The last link of a door chain needs an anchor on the frame plate. Heights are from the plate's front face, at the midpoint between two holes.

The plate is 1.6 mm stainless sheet, with holes of 3.3 mm set 10 mm apart on a level line. Behind it, 5.9 mm is free before the wood. The link is of 3 mm wire with an opening 5 mm wide. It must swing freely, and the chain's middle should run 7 mm above the face.

The chain pulls with 500 N along the line of the holes and 35° outward. Nothing may work loose, and the front stays in view in a damp hall. We build 100,000 a year.

One piece of wire, bent to a U, fills both holes and gives the link a round bar to turn on. The wire is 3.2 mm thick, and its crown runs 7 mm above the face, which leaves 5.4 mm beneath it for the 3 mm link.

The sideways part of the pull is 410 N, or 205 N on each leg. With no help from the crown, a leg would bend at 205 N × 7 mm / 3.2 mm³, about 450 MPa. Annealed stainless 304 would give way, so the wire is hard drawn.

Both bends have the same radius, 3.5 mm at the wire's middle, so one former makes them. The legs reach 3 mm below the face and stand 1.4 mm out behind the sheet. There they are laser welded, out of sight, and the heat stays away from the hard wire in front. Passivation comes after the weld.

The part in OpenSCAD (millimetres):

```openscad
// Staple. z = 0 is the frame plate's face.

$fn = 96;

CHAIN_H = 7;  // of the chain's middle over the plates' faces
STAPLE_D = 3.2;
STAPLE_SPAN = 10;
STAPLE_R = 3.5;
STAPLE_DEEP = 3;  // of its legs below the plate's face

x = STAPLE_SPAN / 2;
eps = 0.01;

module leg() {
    translate([x, 0, -STAPLE_DEEP])
        cylinder(d = STAPLE_D, h = STAPLE_DEEP + CHAIN_H - STAPLE_R + eps);
}

module bend() {
    translate([x - STAPLE_R, 0, CHAIN_H - STAPLE_R])
        rotate([90, 0, 0])
            rotate_extrude(angle = 90)
                translate([STAPLE_R, 0])
                    circle(d = STAPLE_D);
}

module bar() {
    translate([0, 0, CHAIN_H])
        rotate([0, 90, 0])
            cylinder(d = STAPLE_D, h = 2 * (x - STAPLE_R + eps), center = true);
}

union() {
    for (side = [0, 1])
        mirror([side, 0, 0]) {
            leg();
            bend();
        }
    bar();
}
```
